The open end of a gripper's air cylinder needs a closure that also stops the piston on its way down. Measured up from the body's base, the 11 mm bore runs to a shoulder at 4.4, where it narrows to 10.5; a circlip's upper face is at 1.7, the piston's underside must stop at 6.1, and a screw head 3.8 across hangs 2 mm below it. Air at up to 8 bar enters from the side through a 3 mm hole centred at 6.2 and must reach the piston; a 9 x 1 O-ring seals the bore, and production is 1,000 a year.

Air presses the plug onto its circlip with 0.8 x 95 mm² = 76 N, and the piston pushes the same way, so the closed stop is always measured from the circlip. The disc is 2.55 high, which leaves 0.15 mm of float under the shoulder.

A boss 6.1 across brings the total height to 4.4 mm and meets the piston at 6.1. It is narrow so that air from the side port can pass round it. A cup 4.5 wide and 2.3 deep clears the screw's head by 0.3 below.

The loads are small, so aluminium 6061 is enough, turned in two set-ups and anodised. The disc is 10.94 across, with a 1.3 mm groove for the O-ring. A shallow pocket in the underside leaves a 0.9 mm web below the cup.

CAD program (CadQuery, mm):

```python
"""Bottom plug. z = 0 is its underside, which sits on the circlip 1.7 above the body's base."""

import math
import cadquery as cq

BREAK = 0.15  # chamfer on mouths and small edges
ROOF_Z = 16.5
PLUG_BORE_D = 11
SHOULDER_Z = 4.4
STILL_GLAND_H = 0.82
GLAND_W = 1.3
CLIP_Z = 0.7
CLIP_T = 1
STROKE = 1.5
SLOPE = 33  # of the hooks by which the piston moves the gripper's jaws, to the axis
HOOK_PLAY = 0.05  # of those hooks in the jaws, square to the slope; the piston's lift takes it up
PISTON_L = 8
PLUG_D = 10.94
PLUG_FLOAT = 0.15  # air holds the plug on its circlip
PLUG_BOSS_D = 6.1
PLUG_CUP_D, PLUG_CUP_L = 4.5, 2.3  # room for the piston screw's head
PLUG_POCKET_D = 6.5
PLUG_POCKET_L = 1.2
BACKLASH = HOOK_PLAY / math.cos(math.radians(SLOPE))
LIFT = (STROKE + BACKLASH) / math.tan(math.radians(SLOPE))
PISTON_Z = ROOF_Z - PISTON_L
PLUG_Z = CLIP_Z + CLIP_T
PLUG_L = SHOULDER_Z - PLUG_FLOAT - PLUG_Z
PLUG_H = PISTON_Z - LIFT - PLUG_Z
PLUG_GLAND_D = PLUG_BORE_D - 2 * STILL_GLAND_H

plug = (
    cq.Workplane("XZ")
    .polyline([
        (0, 0),
        (PLUG_D / 2, 0),
        (PLUG_D / 2, (PLUG_L - GLAND_W) / 2),
        (PLUG_GLAND_D / 2, (PLUG_L - GLAND_W) / 2),
        (PLUG_GLAND_D / 2, (PLUG_L + GLAND_W) / 2),
        (PLUG_D / 2, (PLUG_L + GLAND_W) / 2),
        (PLUG_D / 2, PLUG_L - BREAK),
        (PLUG_D / 2 - BREAK, PLUG_L),
        (PLUG_BOSS_D / 2, PLUG_L),
        (PLUG_BOSS_D / 2, PLUG_H - BREAK),
        (PLUG_BOSS_D / 2 - BREAK, PLUG_H),
        (0, PLUG_H),
    ])
    .close()
    .revolve(360, (0, 0, 0), (0, 1, 0))
    .faces("<Z").workplane()
    .hole(PLUG_POCKET_D, PLUG_POCKET_L)
    .faces(">Z").workplane()
    .hole(PLUG_CUP_D, PLUG_CUP_L)
)

result = plug
```
